This part is the middle of a two-stage belt drive that turns a robot's tool: it receives torque from a bought pulley and passes it to a 20 mm wide belt of 3 mm pitch, which drives a 75-tooth pulley at least 3.5 times slower. Measured up from the lower bearing's underside, the bearings lie at 0 to 5 mm (8 mm bore) and 28.8 to 34.8 mm (10 mm bore), and the bought pulley, with a 10 mm bore and two set screws, at 36.9 to 45.9 mm. Loose flange rings, 1.4 mm thick with their bosses, go between belt and bearings, and everything up to the upper bearing must pass down through that bearing's 22 mm seat. The 75-tooth pulley peaks at 12 N m, which is 335 N in the belt; 600 are needed a year.

Between the bearings there are 23.8 mm, and flanges and belt need nearly all of it. A separate pinion would have no room for a hub and its screws, so teeth and shaft are one piece of C45, turned and then hobbed.

Twenty teeth give 3.75:1 and measure Ø18.3 over the tips. That leaves room for flange rings that stand above the teeth and still pass the 22 mm seat. The toothed part is 21 mm long for the 20 mm belt.

The 8 and 10 mm journals are 0.006 mm over size, a light press in the bearings' inner rings. Above the upper bearing the shaft drops to Ø9.96, so the pulley slides on, and a flat 0.5 mm deep takes one set screw. Torque there is 12 / 3.75 = 3.2 N m, or 16 MPa in a 10 mm shaft, so strength does not decide the sizes.

The part in CadQuery (millimetres):

```python
"""Idler shaft, upright as fitted; z = 0 lies 0.6 mm below the lower bearing's underside."""

import math
import cadquery as cq

SLIP = 0.04
K5 = 0.006

SHAFT_FLAT = 0.5
BELT_PITCH = 3
PITCH_LINE = 0.38
MODULE, GROOVE_DEPTH, GROOVE_R, GROOVE_FLANK, TOOTH_TIP_R = BELT_PITCH / math.pi, 1.2, 0.8, 14, 0.3  # the 3GT groove: round bottom, leaning flanks, round tips
SECOND_TEETH = (20, 75)
FIRST_Z = (38.5, 45.5)
SECOND_Z = (7, 28)
RING_T = 1


def tip_diameter(teeth):
    return round(MODULE * teeth - 2 * PITCH_LINE, 2)


IDLER_D = 10
BEARING_688 = (8, 16, 5, 10.6)
BEARING_6900 = (10, 22, 6, 13.8)
FLANGE_BOSS_H = 0.4
LOWER_BEARING_Z, UPPER_BEARING_Z = SECOND_Z[0] - RING_T - FLANGE_BOSS_H - BEARING_688[2], SECOND_Z[1] + RING_T + FLANGE_BOSS_H
IDLER_FLAT = (FIRST_Z[0] - RING_T, FIRST_Z[1] + RING_T)
IDLER_START = LOWER_BEARING_Z + 0.2
IDLER_STEPS = [  # (diameter, up to z)
    (BEARING_688[0] + K5, SECOND_Z[0]),
    (tip_diameter(SECOND_TEETH[0]), SECOND_Z[1]),
    (BEARING_6900[0] + K5, UPPER_BEARING_Z + BEARING_6900[2]),
    (IDLER_D - SLIP, IDLER_FLAT[1]),
]
IDLER_CHAMFER = 0.3


def contour(start, steps, chamfer):
    """The outside of a turned piece as (radius, z), from its start to its end; standing corners are chamfered."""
    points, low = [], start
    for k, (d, high) in enumerate(steps):
        ends = []
        for other in (k - 1, k + 1):
            rise = (d - steps[other][0]) / 2 if 0 <= other < len(steps) else math.inf
            ends.append(min(chamfer, 0.4 * rise, 0.4 * (high - low)) if rise > 0 else 0)
        if ends[0]:
            points.append((d / 2 - ends[0], low))
        points += [(d / 2, low + ends[0]), (d / 2, high - ends[1])]
        if ends[1]:
            points.append((d / 2 - ends[1], high))
        low = high
    return points


def belt_groove(teeth, level):
    """One groove, on +x: each flank runs from the round bottom into the round tip of a tooth."""
    tip, lean = tip_diameter(teeth) / 2, math.radians(GROOVE_FLANK)
    bottom = cq.Vector(tip - GROOVE_DEPTH + GROOVE_R, 0)
    along = cq.Vector(math.cos(lean), math.sin(lean))
    across = cq.Vector(-math.sin(lean), math.cos(lean))
    beside, reach = bottom + across * (GROOVE_R + TOOTH_TIP_R), tip + 0.01 - TOOTH_TIP_R
    centre = beside + along * (math.sqrt(beside.dot(along) ** 2 + reach ** 2 - beside.Length ** 2) - beside.dot(along))
    outward = centre.normalized()
    foot, shoulder, crest = bottom + across * GROOVE_R, centre - across * TOOTH_TIP_R, centre + outward * TOOTH_TIP_R
    middle = centre + (outward - across).normalized() * TOOTH_TIP_R
    return (
        cq.Workplane("XY", origin=(0, 0, level[0]))
        .moveTo(foot.x, foot.y)
        .lineTo(shoulder.x, shoulder.y)
        .threePointArc((middle.x, middle.y), (crest.x, crest.y))
        .lineTo(tip + 1, crest.y)
        .lineTo(tip + 1, -crest.y)
        .lineTo(crest.x, -crest.y)
        .threePointArc((middle.x, -middle.y), (shoulder.x, -shoulder.y))
        .lineTo(foot.x, -foot.y)
        .threePointArc((tip - GROOVE_DEPTH, 0), (foot.x, foot.y))
        .close()
        .extrude(level[1] - level[0])
    )


groove = belt_groove(SECOND_TEETH[0], SECOND_Z).val()
grooves = (
    cq.Workplane("XY")
    .polarArray(0, 0, 360, SECOND_TEETH[0])
    .eachpoint(lambda loc: groove.moved(loc))
)
pinion = (
    cq.Workplane("XZ")
    .polyline([(0, IDLER_START)] + contour(IDLER_START, IDLER_STEPS, IDLER_CHAMFER) + [(0, IDLER_FLAT[1])])
    .close()
    .revolve(360, (0, 0, 0), (0, 1, 0))
    .cut(grooves)
)

flat = (
    cq.Workplane("XY", origin=(IDLER_D / 2 - SHAFT_FLAT, 0, IDLER_FLAT[0]))
    .box(2, IDLER_D, IDLER_FLAT[1] - IDLER_FLAT[0], centered=(False, True, False))
)
result = pinion.cut(flat)
```
